Six braces run from the arms of a hexacopter down to its central column. This part gathers them at the column's foot and also holds up the petrol tank.

Datum: the column's lower end and axis. The column is 60 mm outside, with M5 threads at height 48, at 0, 120 and 240 degrees. The tank's seat ring rests at height 67 and brings 20 kg of petrol, at up to 3 g.

Each brace ends in a flat 3 mm thick, standing upright in the plane of its arm. The arms lie at 30 degrees and every 60 degrees on. The M5 bolt hole is at radius 70, height 14. The brace rises outward at 17 degrees and pulls with up to 1.05 kN.

The hub must slide on from below, after the tank. Sixty a year.

The hub is a collar with six fins, milled from 6061 plate. A welded star would distort the bore, and at 60 a year no casting tool pays.

The collar is 70 mm outside, 74 at the fins, and bored 60.4, with a lead-in at the top so that it starts easily on the column. It rises to 67 mm, where its end carries the tank's seat. Three 5.5 mm holes at height 48 meet the column's threads.

Each fin is 8 mm thick, 28 mm high and reaches radius 78. Its face stands 1.5 mm off the arm's plane, half the brace's flat, so the brace itself runs true in that plane. The bolt threads into the fin, so no nut is needed in the gap between braces.

The pull acts 5.5 mm beside the fin's middle. Bending and tension together give about 30 MPa across the bolt hole. Fillets of 9 mm lead the fins into the collar. The part is anodised.

The model, in FreeCAD:

```python
"""Brace hub."""

import math
import FreeCAD as App
import Part
from FreeCAD import Vector

ARM_Z = 560
ARM_ANGLES = range(30, 390, 60)
COLUMN_Z = 250
COLLAR_BORE = 60.4
COLLAR_D = 70
HUB_H, HUB_FIN_H, HUB_FIN_R, HUB_SCREW = 67, 28, 78, 48
BRACE_IN = (70, -296)
FIN_T = 8
ROD_WALL = 1.5
STAR_R = COLLAR_D / 2 + 2
ROOT_R = 9


def hole(d, at, along, depth):
    return Part.makeCylinder(d / 2, depth, at, along)


def polar(r, angle, z=0):
    return Vector(r * math.cos(math.radians(angle)), r * math.sin(math.radians(angle)), z)


def lead_in(d, z, size=0.5):
    """Chamfers the mouth of a bore."""
    return Part.makeCone(d / 2 - 1, d / 2 + size, size + 1, Vector(0, 0, z - size - 1))


def root(angle, y, side):
    """Fillet between the round and a fin's flank at y: its end on the round, middle and end on the fin."""
    offset = y + side * ROOT_R
    reach = math.sqrt((STAR_R + ROOT_R) ** 2 - offset ** 2)
    centre = polar(reach, angle) + polar(offset, angle + 90)
    on_round = centre * (STAR_R / (STAR_R + ROOT_R))
    on_fin = polar(reach, angle) + polar(y, angle + 90)
    middle = centre + (on_round + on_fin - centre * 2).normalize() * ROOT_R
    return on_round, middle, on_fin


def star():
    low, high = ROD_WALL, ROD_WALL + FIN_T
    edges = []
    for a in ARM_ANGLES:
        r1, m1, f1 = root(a, low, -1)
        r2, m2, f2 = root(a, high, 1)
        tip1 = polar(HUB_FIN_R, a) + polar(low, a + 90)
        tip2 = polar(HUB_FIN_R, a) + polar(high, a + 90)
        following = root(a + 60, low, -1)[0]
        edges += [
            Part.Arc(r1, m1, f1).toShape(),
            Part.LineSegment(f1, tip1).toShape(),
            Part.LineSegment(tip1, tip2).toShape(),
            Part.LineSegment(tip2, f2).toShape(),
            Part.Arc(f2, m2, r2).toShape(),
            Part.Arc(r2, (r2 + following).normalize() * STAR_R, following).toShape(),
        ]
    return Part.Face(Part.Wire(edges))


THIRDS = (0, 120, 240)


def collar_holes(z):
    return [hole(5.5, polar(COLLAR_D / 2, a, z), polar(-1, a), 7) for a in THIRDS]


BRACE_HUB_HOLES = collar_holes(HUB_SCREW) + [
    hole(5, polar(BRACE_IN[0], a, ARM_Z + BRACE_IN[1] - COLUMN_Z) + polar(ROD_WALL, a + 90), polar(1, a + 90), FIN_T) for a in ARM_ANGLES]

hub = star().extrude(Vector(0, 0, HUB_FIN_H))
hub = hub.fuse(Part.makeCylinder(COLLAR_D / 2, HUB_H)).removeSplitter()
hub = hub.cut(Part.makeCylinder(COLLAR_BORE / 2, HUB_H))
hub = hub.cut(lead_in(COLLAR_BORE, HUB_H))
for h in BRACE_HUB_HOLES:
    hub = hub.cut(h)

result = hub.removeSplitter()
Part.show(result)
```
